This is the floor of a low transport robot's welded chassis. Positions are x across and y rearward from the point midway between the drive wheels. 300 a year.

- The underside lies 25 mm above the floor; the covers' inside is 623 × 923 mm, corner radius 103.5.
- Upright plates stand on it with 40 mm tabs: 8 mm walls centred on x ±232 (tabs at y −200, 190); cross plates centred on y −315.5 and 254 (8 mm) and −163 (15 mm), tabs at x ±80; 10 mm rails at x ±100, y 360; a 10 mm mount at x −141, y −295, tab 16 mm.
- Castors at (±225, 375) and (±215, −360) sweep a 67 mm radius through it.
- Tyres of 100 mm radius and their arms lie outboard of x 244.
- A camera looks down through the centre.
- A loudspeaker at (150, −105) sounds down through it. At (±200, 105) the M6 screws of the lift's guide posts, with 10 mm heads, go in from below.
- The end covers rest on it at x ±60; side covers are screwed on at (±303, ±126).
- It carries 5 kg of electrics on 34 M4 screws. Ribs at x ±236 to ±295, y 160, pull up with 1.6 kN each.

The plate closes the chassis from below and locates the upright plates, so position matters more than thickness. I use 4 mm S355, laser-cut. It welds to the walls, and an M4 thread gets 5.7 turns in it, so the electrics need no nuts underneath.

Each tab slot is 0.2 mm larger than its tab, which makes the plate the welding jig. The outline is 620 × 920 mm with 102 mm corners. Two 40 mm tongues at each end reach 2.5 mm further out, and the covers stand on them.

The wheel bays begin at x 242 and run 110 mm each way from the axle. The castor wells are 144 mm across, 5 mm clear of the sweep. At the rear corners this leaves a bridge only 6 mm wide, which just ties the rim. A 70 mm hole serves the camera. The ribs' pull goes into the walls as well, beside which they stand.

The part in CadQuery (millimetres):

```python
"""Base plate."""

import math
import cadquery as cq

HALF_W, HALF_L, CORNER = 313, 463, 105
ARCH_R = 110
PANEL_FOOT_X = 303
PANEL_SCREW_Y = 126
BASE_T = 4
BASE_INSET = 3
WALL_X = 228
WALL_T = 8
WALL_END_Y = 258
PLATE_T, BEAM_T = 15, 20  # thickness of the cross plate at y -163, and of the front castors' beam
TAB_L = 40
TAB_PLAY = 0.2
WALL_TABS, BULKHEAD_TABS, RAIL_TAB_Y = (-200, 190), (-80, 80), 360
MOUNT_TAB_Y, MOUNT_TAB_L = -295, 16
TONGUE_X, TONGUE_W = 60, 40  # the end covers rest on these
COVER_SCREW_X = WALL_X + WALL_T / 2
MOUNT_X = -136
MOUNT_T = 10
MOUNT_END_Y = -170.5
RAIL_X = 100
RAIL_T = 10
CASTOR_X = 215
CASTOR_Y = 360
CASTOR_WELL = 144
REAR_CASTOR_X, REAR_CASTOR_Y = 225, 375
SWING_GAP = 8  # between a chassis plate and the arm that swings on it
ROCKER_X = WALL_X + WALL_T + SWING_GAP
BEAM_Y = -337.5
BULKHEAD_Y = BEAM_Y + BEAM_T / 2 + SWING_GAP + WALL_T
POST_X = 200
POST_Y = 105
FUSE = (0, 395, 170)  # fuse block; as for the units below: its middle, and the pitch of its two screws
CONVERTER, CHOPPER, PRECHARGE = (-155, 208, 110), (-165, 153, 100), (175, 150, 62)
CONTACTOR, CHARGE_RELAY = (130, 215, 60), (200, 205, 60)
SAFETY, GYRO, COMPUTER = (0, 165, 110), (0, -128, 52), (0, -390, 206)
SPEAKER_AT, SPEAKER_PITCH = (150, -105), 53
SENSOR_FOOT_X, SENSOR_FOOT_Y = 57, -452  # beside the depth camera, where a driver reaches
CAMERA_PITCH = 36
CAMERA_FOOT_Y = 60
LIMIT_FOOT_X = 142
LIMIT_PITCH = 30
CLIP_REACH = 8
MOTOR_CLIP_X = 155
ENCODER_CLIP_X = 95
FLOOR_TRAY = (57, 5, 220)
CLEAR = {3: 3.4, 4: 4.5, 5: 5.5, 6: 6.6, 8: 9, 10: 11}
SIDES = (-1, 1)


def ring_of(circle, count, start=0, about=(0, 0)):
    """Points spaced evenly on a bolt circle."""
    turns = [math.radians(start + 360 * k / count) for k in range(count)]
    return [(about[0] + circle / 2 * math.cos(a), about[1] + circle / 2 * math.sin(a)) for a in turns]


def grid_of(w, h, about=(0, 0)):
    """The corners of a rectangle, or the ends of a line if one size is 0."""
    return sorted({(about[0] + i * w / 2, about[1] + j * h / 2) for i in SIDES for j in SIDES})


FLOOR_UNITS = {"Converter": CONVERTER, "Contactor": CONTACTOR, "Charge relay": CHARGE_RELAY, "Fuse block": FUSE,
               "Precharge unit": PRECHARGE, "Brake chopper": CHOPPER, "Safety controller": SAFETY, "Inertial unit": GYRO, "Floor tray": FLOOR_TRAY,
               "Computer": COMPUTER}
LENGTHWISE = (CHARGE_RELAY, SAFETY, FLOOR_TRAY)
UNIT_SCREWS = [p for x, y, pitch in FLOOR_UNITS.values() for p in (grid_of(0, pitch, (x, y)) if (x, y, pitch) in LENGTHWISE else grid_of(pitch, 0, (x, y)))]
BRACKET_SCREWS = [*grid_of(2 * SENSOR_FOOT_X, 0, (0, SENSOR_FOOT_Y)), *grid_of(CAMERA_PITCH, 0, (0, CAMERA_FOOT_Y)),
                  *grid_of(0, LIMIT_PITCH, (LIMIT_FOOT_X, POST_Y))]
SPEAKER_SCREWS = grid_of(SPEAKER_PITCH, SPEAKER_PITCH, SPEAKER_AT)
MOTOR_CLIPS, ENCODER_CLIPS = (grid_of(2 * (x + d / 2 + CLIP_REACH), 0) for x, d in ((MOTOR_CLIP_X, 10), (ENCODER_CLIP_X, 5)))
CASTOR_SPOTS = [*grid_of(2 * REAR_CASTOR_X, 0, (0, REAR_CASTOR_Y)), *grid_of(2 * CASTOR_X, 0, (0, -CASTOR_Y))]
POSTS = grid_of(2 * POST_X, 0, (0, POST_Y))

FAR = 600
BASE_THREADS = UNIT_SCREWS + BRACKET_SCREWS + SPEAKER_SCREWS + MOTOR_CLIPS + ENCODER_CLIPS

long, thin = TAB_L + TAB_PLAY, WALL_T + TAB_PLAY

tongues = (
    cq.Workplane("XY")
    .pushPoints(grid_of(2 * TONGUE_X, 0))
    .rect(TONGUE_W, 2 * HALF_L - 1)
    .extrude(BASE_T)
)
base = (
    cq.Workplane("XY")
    .rect(2 * (HALF_W - BASE_INSET), 2 * (HALF_L - BASE_INSET))
    .extrude(BASE_T)
    .edges("|Z")
    .fillet(CORNER - BASE_INSET)
    .union(tongues)
)

for side in SIDES:  # wheel bays
    bay = (
        cq.Workplane("XY")
        .center(side * (ROCKER_X - 2 + FAR) / 2, 0)
        .rect(FAR - (ROCKER_X - 2), 2 * ARCH_R)
        .extrude(BASE_T)
        .edges("|Z")
        .fillet(6)
    )
    base = base.cut(bay)

result = (
    cq.Workplane("XY")
    .add(base.val())
    .pushPoints(CASTOR_SPOTS)
    .circle(CASTOR_WELL / 2)
    .cutBlind(BASE_T)
    # the lower camera's view
    .pushPoints([(0, 0)])
    .circle(35)
    .cutBlind(BASE_T)
    # for the guide posts' screws and their key
    .pushPoints(POSTS)
    .circle(5.5)
    .cutBlind(BASE_T)
    .pushPoints([SPEAKER_AT, *ring_of(32, 6, about=SPEAKER_AT)])
    .circle(5)
    .cutBlind(BASE_T)
    .pushPoints([(side * COVER_SCREW_X, y) for side in SIDES for y in WALL_TABS])
    .rect(thin, long)
    .cutBlind(BASE_T)
    .pushPoints([(x, y - WALL_T / 2) for x in BULKHEAD_TABS for y in (BULKHEAD_Y, WALL_END_Y)])
    .rect(long, thin)
    .cutBlind(BASE_T)
    .pushPoints([(x, MOUNT_END_Y + PLATE_T / 2) for x in BULKHEAD_TABS])
    .rect(long, PLATE_T + TAB_PLAY)
    .cutBlind(BASE_T)
    .pushPoints([(MOUNT_X - MOUNT_T / 2, MOUNT_TAB_Y)])
    .rect(MOUNT_T + TAB_PLAY, MOUNT_TAB_L + TAB_PLAY)
    .cutBlind(BASE_T)
    .pushPoints(grid_of(2 * RAIL_X, 0, (0, RAIL_TAB_Y)))
    .rect(RAIL_T + TAB_PLAY, long)
    .cutBlind(BASE_T)
    .pushPoints(BASE_THREADS)
    .circle(4 / 2)
    .cutBlind(BASE_T)
    .pushPoints(grid_of(2 * PANEL_FOOT_X, 2 * PANEL_SCREW_Y))
    .circle(CLEAR[4] / 2)
    .cutBlind(BASE_T)
)
```
